This part joins the last reducer of a robot wrist to whatever tool the robot carries.

Datum: the reducer's output face. Its hub is 130 mm across and stands 8 mm out of the fixed case. It has eight M10 threads on a 58 mm circle, and two 10 mm dowels on a 100 mm circle that stand out 12 mm.

The tool side follows ISO 9409-1-125-6-M10, 45 mm from the datum: six M10 on 125 mm, an 80 mm pilot and a 10 mm dowel at 62.5 mm radius. The tool's own pilot enters by 6 mm.

Payload is 100 kg. The axis turns with up to 1.9 kNm. Fitters need to see the axis's zero position from outside; on the fixed case a notch 4 mm wide shows it, a quarter turn from where the dowels then stand. The part is exposed to dust and damp. One per robot, 100 a year.

If the two dowels took all of the 1.9 kNm, each would see 1,900 / (2 x 0.05) = 19 kN, or about 160 MPa on the side of its slot. That calls for steel; 42CrMo4 also keeps its threads through many tool changes. Nearly everything is round, so the part is turned from bar, then drilled, slotted and blackened. Blackening alone hardly slows rust in the damp, so the part is oiled after it, and again at each tool change and service.

A recess 5 mm deep centres it on the 130 mm hub and leaves 3 mm to the fixed case. Since the hub already centres it, the dowels enter radial slots 12 mm long, which leave the centre free; they fix the angle and carry any torque that the screws' friction does not. Two round holes would fight the recess.

The 80 mm tool pilot is 20 mm deep. The eight reducer screws sit on its floor, and their 10 mm heads stay 4 mm below the tool's pilot. The outside is 160 mm, which gives the tool threads a full wall. A drilled spot on the rim marks zero.

CAD program (OpenSCAD, mm):

```openscad
// Tool flange.

$fn = 192;
eps = 0.01;

PITCH = 1.5;  // M10, ISO 261 coarse
CLEAR = 11;  // M10, ISO 273 medium
LEAD_IN = 0.5;
DOWEL_D = 10;
DOWEL_DEPTH = 14;
DOWEL_SLOT = 12;  // the length of a radial slot, whose dowel only clocks what a pilot or another dowel centres
MARK_D = 4;  // mastering: a spot on each driven link lines up with the notch in its reducer's case
MARK_DEPTH = 2;
HAND_L = 215;
R6_HUB = 130;
R6_LENGTH = 55;
R6_HUB_PCD = 58;
R6_HUB_N = 8;
PILOT = 5;
SWING_FACE = 115;

// ISO 9409-1-125-6-M10
TOOL_D = 160;
TOOL_PILOT = 80;
TOOL_RECESS = 20;
TOOL_BOLTS = circle_of(6, 125);
TOOL_DOWEL = [62.5, 0];
TOOL_T = HAND_L - SWING_FACE - R6_LENGTH;
HUB_DOWELS = circle_of(2, 100, 0);  // fix the flange's angle on the reducer's hub, and carry any torque that the screws' friction does not


function polar(radius, angle) = radius * [cos(angle), sin(angle)];

// A bolt circle; it straddles the x axis unless a start angle is given.
function circle_of(count, diameter, start = undef) =
    [for (k = [0 : count - 1])
        polar(diameter / 2, (is_undef(start) ? 180 / count : start) + 360 * k / count)];


// Holes that go down from z = 0.
module holes(points, diameter, depth) {
    for (p = points)
        translate([p[0], p[1], -depth])
            cylinder(d = diameter, h = depth + eps);
}

// Blind tapped holes, drilled three pitches deeper than the thread.
module tapped(points, size, depth) {
    holes(points, size, depth);
    holes(points, size - PITCH, depth + 3 * PITCH);
}

// Slots along x that go down from z = 0.
module dowel_slots(points) {
    for (p = points)
        translate([p[0], p[1], -DOWEL_DEPTH])
            linear_extrude(DOWEL_DEPTH + eps)
                hull()
                    for (side = [-1, 1])
                        translate([side * (DOWEL_SLOT - DOWEL_D) / 2, 0])
                            circle(d = DOWEL_D);
}

// A bore with a lead-in, going down from z = 0.
module seat(diameter, depth) {
    rotate_extrude()
        polygon([
            [0, eps],
            [diameter / 2 + LEAD_IN, eps],
            [diameter / 2 + LEAD_IN, 0],
            [diameter / 2, -LEAD_IN],
            [diameter / 2, -depth],
            [0, -depth]
        ]);
}

// Places children on a round face, with their z axis pointing outward.
module radial(radius, angle, z) {
    rotate([0, 0, angle])
        translate([radius, 0, z])
            rotate([0, 90, 0])
                children();
}

module mastering_mark() {
    rotate_extrude()
        polygon([
            [0, 1],
            [MARK_D / 2, 1],
            [MARK_D / 2, -MARK_DEPTH],
            [0, -MARK_DEPTH - 0.3 * MARK_D]
        ]);
}

// z = 0 lies on the A6 reducer's hub.
module tool_flange() {
    radius = TOOL_D / 2;
    difference() {
        rotate_extrude()
            polygon([
                [0, -PILOT],
                [radius - 1, -PILOT],
                [radius, 1 - PILOT],
                [radius, TOOL_T - 1],
                [radius - 1, TOOL_T],
                [0, TOOL_T]
            ]);
        translate([0, 0, -PILOT])
            rotate([180, 0, 0])
                seat(R6_HUB, PILOT);
        translate([0, 0, TOOL_T]) {
            seat(TOOL_PILOT, TOOL_RECESS);
            holes(circle_of(R6_HUB_N, R6_HUB_PCD), CLEAR, TOOL_T + eps);
            tapped(TOOL_BOLTS, 10, 20);
            holes([TOOL_DOWEL], DOWEL_D, DOWEL_DEPTH);
        }
        rotate([180, 0, 0])
            dowel_slots(HUB_DOWELS);
        radial(radius, -90, 4)
            mastering_mark();
    }
}

tool_flange();
```
